- Hangs a motor saw unit under a travelling plate.
- Datum: the spindle axis at the blade's plane. u runs along the travel, v up, w from the blade toward the motor, in mm.
- The plate's flat underside is at v = 111. Its M6 bolts are at u = -74 and 30, w = 34 and 54.
- The saw's gear case has a flat back at w = 14, with M6 threads at (u, v) = (-85, 55), (-45, 82) and (30, 82).
- Behind that face stands a round drum, 87 across, centred at (13, 22.6), with a screw boss that reaches up to (-6, 74).
- The saw must be movable 2 mm up and down, for blade wear.
- Load: about 5 kg, centred some 85 mm behind the gear case's back; blade drag of 38 N.
- Vibration, spray.
- 2,000 a year.

Two flat faces at right angles have to be joined, so the hanger is an angle bent from one 4 mm sheet of S235. It is 136 mm long, with one leg on the gear case and a 50 mm flange under the plate.

The drum and its boss stand in the way of a plain leg. A notch cut up to 77 mm above the spindle clears both. What is left is a band across the top for two screws and a tongue down one side for the third.

The saw's 50 N acts 83 mm behind the leg's middle and bends it with 4.2 N m. Through the two upper screw slots, 123 x 4 mm remains: 13 MPa. The thickness therefore serves stiffness against vibration.

The gear case's screws pass through upright slots with 2 mm of travel each way, which set the blade's depth. The flange has plain 6.6 mm holes. Laser cutting suits 2,000 a year. Bolted faces stay free of powder coat.

CAD program (CadQuery, mm):

```python
"""Saw hanger. An angle from the back of the guard to the carriage plate, about the spindle"""

import cadquery as cq

CLEAR = {3: 3.4, 4: 4.5, 5: 5.5, 6: 6.6, 8: 9, 10: 11, 12: 13}
PIVOT_Z = 700
RAIL_UP = 186
RAIL_Z = PIVOT_Z + RAIL_UP
HEAD_Y = 140
BLOCK_H = 52
CARRIAGE_T = 4
CARRIAGE_Z = RAIL_Z - BLOCK_H / 2 - CARRIAGE_T
HANGER_HOLES = [(x, y) for x in (34, 54) for y in (-62, 42)]
BLADE_Y = 152
BLADE_Z = 745
GUARD_BACK = 14
HANGER_BOSSES = ((-85, 55), (-45, 82), (30, 82))

top = CARRIAGE_Z - BLADE_Z
bend = 2 * CARRIAGE_T  # outer radius

angle = (
    cq.Workplane("YZ", origin=(-94, 0, 0))
    .moveTo(44, GUARD_BACK)
    .lineTo(top - bend, GUARD_BACK)
    .tangentArcPoint((top, GUARD_BACK + bend), relative=False)
    .lineTo(top, 64)
    .lineTo(top - CARRIAGE_T, 64)
    .lineTo(top - CARRIAGE_T, GUARD_BACK + bend)
    .tangentArcPoint((top - bend, GUARD_BACK + CARRIAGE_T), relative=False)
    .lineTo(44, GUARD_BACK + CARRIAGE_T)
    .close()
    .extrude(136)
)

opening = (
    cq.Workplane("XY")
    .polyline([(-72, 30), (60, 30), (60, 69), (18, 69), (10, 77), (-30, 77), (-72, 50)])
    .close()
    .extrude(GUARD_BACK + 10)
    .edges("|Z")
    .edges(cq.selectors.BoxSelector((9, 68, -1), (19, 78, 30)))
    .fillet(4)
    .edges("|Z")
    .edges(cq.selectors.BoxSelector((-73, 49, -1), (-29, 78, 30)))
    .fillet(10)
)

# set the blade's depth
slots = (
    cq.Workplane("XY", origin=(0, 0, GUARD_BACK))
    .pushPoints(HANGER_BOSSES)
    .slot2D(4 + CLEAR[6], CLEAR[6], 90)
    .extrude(CARRIAGE_T)
)

holes = (
    cq.Workplane("XZ", origin=(0, top, 0))
    .pushPoints([(HEAD_Y + y - BLADE_Y, x) for x, y in HANGER_HOLES])
    .circle(CLEAR[6] / 2)
    .extrude(CARRIAGE_T)
)

result = angle.cut(opening).cut(slots).cut(holes)
```
